This part cools the bath of a laboratory circulator: 700 W at +20 °C, and down to −20 °C, in glycol-water or ethanol. R404A boils inside it; design for 30 bar. It needs at least 0.07 m² of surface in the liquid.

It hangs from a 4 mm stainless plate. Datum is the centre of the plate's underside. Two 8.2 mm holes lie 59 mm left and right, 45 mm forward. Above them, copper brazing sockets of 8.1 mm bore and 10 mm depth have their floors 20.3 mm above datum.

Everything below the plate must drop through an opening 134 mm wide and 130 mm front to back, centred on the datum. The liquid surface is about 26 mm down and the tank floor 139 mm down. A hairpin of 4 mm rod steadies the part: its limbs hang 52.8 and 65.2 mm from the centre, 60° round from the right toward the rear. Yearly need: 1,000.

I wind one length of 8 × 1 mm copper tube into an upright coil, so no joint lies in the liquid. Copper conducts well and brazes to the sockets; 10 µm of nickel keeps it from the coolant.

The 59 mm radius lines the coil up with both holes and runs it between the hairpin's limbs. It measures 126 mm across, which passes the opening with 2 mm to spare front and back. The odd half in 9.5 turns brings the two ends out on opposite sides, one under each hole. The turns give π × 8 mm × 3.52 m = 0.088 m².

A 10 mm pitch leaves 2 mm between turns for coolant. The turns lie from 31 to 134 mm below the plate, under the liquid surface and 5.5 mm off the floor. Each end bends up at 28 mm radius and is straight again before it enters the plate. Hoop stress at 30 bar is 3 × 6 / (2 × 1) = 9 MPa.

The part in build123d (millimetres):

```python
"""Evaporator. The brief's datum, the centre of the plate's underside, lies at (0, 198, 365.7) here; x points right, y to the rear and z up."""

from build123d import *

TANK_W = 160
TANK_L = 270
TANK_Y = 255
TANK_FRONT = TANK_Y - TANK_L / 2
COIL_PLATE = (TANK_W, 156)
COIL_Y = TANK_FRONT + COIL_PLATE[1] / 2
COIL_D, COIL_R, COIL_PITCH, COIL_TURNS, COIL_AT, LEG_Y, LEG_TOP = 8, 59, 10, 9.5, (0, COIL_Y, 236), 153, 386
LINE_WALL = 1
Y = Vector(0, 1, 0)
CUT = Mode.SUBTRACT


def coiled(centre, radius, pitch, turns, lead, bend, before, after):
    """An upright helix with a level lead at each end, which bends on through further points."""
    with BuildLine() as line:
        helix = Helix(pitch, pitch * turns, radius, center=centre)
        for end, slope, way, further in ((helix @ 0, -(helix % 0), -Y, before), (helix @ 1, helix % 1, Y.rotate(Axis.Z, 360 * turns), after)):
            blend = Spline(end, end + way * 3, tangents=(slope, way))
            FilletPolyline(blend @ 1, end + way * lead, *further(end + way * lead), radius=bend)
    return line.wire()


def evaporator_path():
    def leg(foot):
        return [(foot.X, foot.Y, LEG_TOP)]
    return coiled(COIL_AT, COIL_R, COIL_PITCH, COIL_TURNS, COIL_AT[1] - LEG_Y, 3.5 * COIL_D, leg, leg)


path = evaporator_path()
d = COIL_D
wall = LINE_WALL

with BuildPart() as p:
    with BuildSketch(Plane(path @ 0, z_dir=path % 0)):
        Circle(d / 2)
        Circle(d / 2 - wall, mode=CUT)
    sweep(path=path)

result = p.part
```
